Design the left top member of a welded machine base, 3,400 mm long over its corners. Measure from the near end, the top face and the outer face.

- Each end meets a cross member of equal height at a square corner.
- Uprights stand under it at 50, 1,150, 2,250 and 3,350.
- The outer face takes a rail pad 25 wide, centred 22 down, and a rack pad 20 wide, centred 80 down.
- Roller brackets stand on top at 270, 560, 770, 980, 1,190, 1,480, 1,770, 1,980, 2,190, 2,400 and 2,610. Each has two M6 screws, 22 to either side and 22 in.
- M8x1 limit switches enter the outer face at 197 and 3,273, 54 down. Their leads leave inward.

A gantry puts 1,100 N anywhere along it, and the brackets share 750 N of sash. It may sag 0.1 mm between uprights. Indoor use, 60 a year.

The pads decide the height. They reach from 9.5 to 90 mm below the top and need a flat face. A tube 100 high with 8 mm corners is flat from 8 to 92.

I take S235 hollow section, 80 x 100 x 4. Its second moment is about 1.9 million mm4, so 1,100 N in the middle of a 1,100 mm span sags it by 1100 x 1100³ / (48EI) = 0.08 mm. The sash's load is spread over the brackets and adds less than 0.02 mm.

The tube is sawn to length with a 45° mitre at each end. The corners then close without end caps, and the outer face keeps its full 3,400.

A 4 mm wall is too thin for a good M6 thread, so the 22 bracket holes are 9 mm, for rivet nuts. The fine M8x1 thread of the switches does hold in the wall, with four turns. Opposite each switch a 9 mm hole lets the lead out with a grommet. Drilling follows sawing, and the member is painted after welding.

The model, in CadQuery:

```python
"""Left member. The origin is the middle of the tube; x points to the outer face, y to the near end and z up."""

import cadquery as cq


def pm(half, middle=0):
    return middle - half, middle + half


def grid(xs, ys):
    return [(x, y) for x in xs for y in ys]


RIVET_NUT = {4: (6, 4, 9), 5: (7, 6, 12), 6: (9, 7, 14)}  # for threads in tube and sheet: hole, plain length, length
HALF, LENGTH, TOP = 750, 3400, 700
MIDDLE = LENGTH / 2
MEMBER = (80, 100, 4)  # tubes: width, height, wall
MEMBER_X = HALF - MEMBER[0] / 2
FIRST_ROLLER, CLOSE_PITCH, WIDE_PITCH = 270, 210, 290
ROLLER_GAPS = [WIDE_PITCH] + 3 * [CLOSE_PITCH] + 2 * [WIDE_PITCH] + 4 * [CLOSE_PITCH]
ROLLER_Y = [FIRST_ROLLER + sum(ROLLER_GAPS[:k]) for k in range(len(ROLLER_GAPS) + 1)]
AXLE_LENGTH = 1412
BRACKET_HOLES = grid(pm(22), [22])
X_RANGE = (-2650, 0)
OVERRUN = 3
X_LIMIT_Z = 646
LEAD_HOLE = 9
GANTRY_Y = 3060
COLUMN_HALF = 210
X_LIMITS = (GANTRY_Y + X_RANGE[0] - COLUMN_HALF - OVERRUN, GANTRY_Y + X_RANGE[1] + COLUMN_HALF + OVERRUN)


def box_tube(section, length):
    """Hollow section to EN 10219, along y and centred on the origin."""
    w, h, wall = section
    outside = cq.Workplane("XY").box(w, length, h).edges("|Y").fillet(2 * wall)
    inside = cq.Workplane("XY").box(w - 2 * wall, length, h - 2 * wall).edges("|Y").fillet(wall)
    return outside.cut(inside)


def mitres(length):
    """The space that a top member keeps when both of its ends are cut at 45 degrees."""
    half, end = MEMBER[0] / 2, length / 2
    outline = [(half, -end), (half, end), (-half, end - 2 * half), (-half, 2 * half - end)]
    return cq.Workplane("XY", origin=(0, 0, -MEMBER[1] / 2)).polyline(outline).close().extrude(MEMBER[1])


def side_member(threads, limits):
    width, height, wall = MEMBER
    part = box_tube(MEMBER, LENGTH).intersect(mitres(LENGTH))
    part = part.cut(
        cq.Workplane("XY", origin=(0, 0, height / 2)).pushPoints(threads).circle(RIVET_NUT[6][0] / 2).extrude(-wall)
    )
    limit_points = [(y, X_LIMIT_Z - TOP + height / 2) for y in limits]
    for side, d in ((1, 8), (-1, LEAD_HOLE)):
        part = part.cut(
            cq.Workplane("YZ", origin=(side * width / 2, 0, 0))
            .pushPoints(limit_points)
            .circle(d / 2)
            .extrude(-side * wall)
        )
    return part


def bracket_threads(side):
    return [(AXLE_LENGTH / 2 + out - MEMBER_X, side * (y + along - MIDDLE)) for y in ROLLER_Y for along, out in BRACKET_HOLES]


result = side_member(bracket_threads(-1), [MIDDLE - y for y in X_LIMITS])
```
